Seal for the battery compartment under a robotic mower. It lies between a flat plastic underside and the compartment's screwed cover, and keeps out splashes, wet grass and hose jets.

From the compartment's centre: the mouth is 124 × 74 mm with 6 mm corners. The closed cover leaves a gap of 1.5 mm all round it. Six screws hold the cover, at (0,±47) and (±73,±28), each in a 9 mm spacer boss that bridges the gap. The moulded faces may be a few tenths out of flat. The owner opens the cover perhaps once in several years with a screwdriver. 30,000 a year.

Few screws and moulded faces call for something soft that follows the gap. Foam of 2.4 mm is squeezed to 1.5 mm, by 37.5%, so a few tenths of warp still leave it pressed. Solid rubber at that squeeze would bend the cover between its screws.

The inside follows the mouth exactly. The strip is 5.5 mm wide, which takes it right up to the spacer bosses at (0,±47), 42.5 mm from the centre, and leaves 1 mm at the other four. The bosses set the gap, so overtightening can't crush the foam.

The shape is flat and of one thickness, so a steel-rule die cuts it from sheet, with no mould to pay for. It comes out as one closed ring, without a joint to leak.

CAD program (build123d, mm):

```python
"""Battery gasket."""

import math
from functools import cache
from build123d import *

CUT = Mode.SUBTRACT
BAY = (124, 74)
GASKET_W = 5.5
BAY_GASKET_T = 2.4


def rounded(corners, grow=0):
    """The outline through corners (x, y, radius), anticlockwise, grown all round."""
    points, edges, ends = [Vector(c[0], c[1]) for c in corners], [], []
    for k, corner in enumerate(corners):
        a, b = (points[k] - points[k - 1]).normalized(), (points[(k + 1) % len(points)] - points[k]).normalized()
        turn = math.atan2(a.cross(b).Z, a.dot(b))
        out = (Vector(a.Y, -a.X) + Vector(b.Y, -b.X)).normalized()
        tip = points[k] + out * (grow / math.cos(turn / 2))
        r = max(corner[2] + math.copysign(1, turn) * grow, 0.3) if corner[2:] else 0
        leg = r * abs(math.tan(turn / 2))
        ends.append((tip - a * leg, tip - out * math.copysign(r / math.cos(turn / 2) - r, turn), tip + b * leg, r))
    for (a, middle, b, r), following in zip(ends, ends[1:] + ends[:1]):
        edges += [Edge.make_three_point_arc(a, middle, b)] if r else []
        edges.append(Edge.make_line(b, following[0]))
    return Face(Wire(edges))


def oblong(w, d, r=0, x=0, y=0):
    return [(x + sx * w / 2, y + sy * d / 2, *[r] * bool(r)) for sx, sy in ((1, -1), (1, 1), (-1, 1), (-1, -1))]


def shrink(z0, z1, draft):
    return abs(z1 - z0) * math.tan(math.radians(draft))


def prism(corners, z0, z1, draft=0, grow=0, on=Plane.XY):
    """An outline drawn from z0, where it has its size, to z1 with draft."""
    start = on * (Pos(0, 0, z0) * rounded(corners, grow))
    if not draft:
        return Solid.extrude(start, on.z_dir * (z1 - z0))
    return Solid.make_loft([start.outer_wire(), (on * (Pos(0, 0, z1) * rounded(corners, grow - shrink(z0, z1, draft)))).outer_wire()], ruled=True)


def block(corners, z0, z1, draft=0, grow=0, mode=Mode.ADD, on=Plane.XY):
    add(prism(corners, z0, z1, draft, grow, on), mode=mode)


BAY_MOUTH = oblong(*BAY, 6)


@cache
def make_battery_gasket():
    with BuildPart() as gasket:
        block(BAY_MOUTH, 0, BAY_GASKET_T, 0, GASKET_W)
        block(BAY_MOUTH, 0, BAY_GASKET_T, mode=CUT)
    return gasket.part


result = make_battery_gasket()
```
